Each wheel of a delivery robot has a cellular rubber tyre stretched over its hub motor, and something must keep that tyre from walking off sideways in a turn, when the ground pushes with up to 180 N. Measured from the hub's flat outer face, the hub is 168 mm across with four M4 threads, 7.5 mm deep, on a 144 mm circle; the tyre's edge lies level with that face out to 180 mm diameter, where its side wall rises 7 mm, and a dished cover, 163 mm across and held at its centre, must be centred and sit flat 4 mm out. It sees grit, salt and water, and 800 are made a year.

A flat ring that overlaps both hub and tyre clamps the tyre's edge. At 179 mm outside it fits the tyre's 180 mm recess and covers 5.5 mm of rubber beyond the hub all round.

The inner part is 4 mm thick, which sets the cover's height. Outside 164 mm diameter it rises to 7 mm: this rim centres the 163 mm cover and fills the recess flush, with a 1 mm chamfer at the edge.

Four M4 countersunk screws sit flush, so the cover lies flat. Their heads sink 2.25 mm and leave 1.75 mm of straight hole. The ground pushes at one place, so the nearest screw may take all 180 N. The ring pries about its bore's edge, 7 mm inside the screw and 21.75 mm inside the middle of the covered rubber, which makes about 560 N, still little for M4. The 130 mm bore leaves 2.5 mm inside the heads.

All faces are round, so the ring is turned from 6061-T6 tube, which wastes less than plate, then drilled, countersunk and anodised against salt.

The model, in build123d:

```python
"""Rim ring."""

from math import cos, radians, sin
from build123d import *

RIM_PCD, RIM_SCREWS = 144, 4
CLEARANCE = {2.5: 2.9, 3: 3.4, 4: 4.5, 5: 5.5, 6: 6.6}
CUT = Mode.SUBTRACT


def polar(radius, angle, about=(0, 0)):
    return about[0] + radius * cos(radians(angle)), about[1] + radius * sin(radians(angle))


def circle_of(pcd, count):
    """Evenly spaced places that straddle the x axis."""
    return [polar(pcd / 2, (k + 0.5) * 360 / count) for k in range(count)]


def outline(corners, on=Plane.XY):
    """A sketch through corners (u, v), or (u, v, radius) where they are rounded."""
    with BuildSketch(on) as sketch:
        Polygon(*[corner[:2] for corner in corners], align=None)
        for u, v, radius in (corner for corner in corners if len(corner) == 3):
            fillet(sketch.vertices().sort_by_distance((u, v, 0))[0], radius)
    return sketch.sketch


def turned(corners, on=Plane.XY, mode=Mode.ADD):
    """Revolves corners (radius, height) about the plane's normal."""
    revolve(outline(corners, Plane(on.origin, on.x_dir, -on.y_dir)), Axis(on.origin, on.z_dir), mode=mode)


def countersunk(d, depth, at, on):
    """Holes for ISO 10642 screws whose heads lie flush with the plane."""
    rim, bore = 1.12 * d + 0.02, CLEARANCE[d] / 2
    for place in at:
        turned([(0, 1), (rim + 1, 1), (bore, bore - rim), (bore, -depth), (0, -depth)], Plane(on.location * Pos(*place)), CUT)


with BuildPart() as part:
    turned([(65, 0), (89.5, 0), (89.5, 6), (88.5, 7), (82, 7), (82, 4), (65, 4)])
    countersunk(4, 4, circle_of(RIM_PCD, RIM_SCREWS), Plane.XY.offset(4))

result = part.part
```
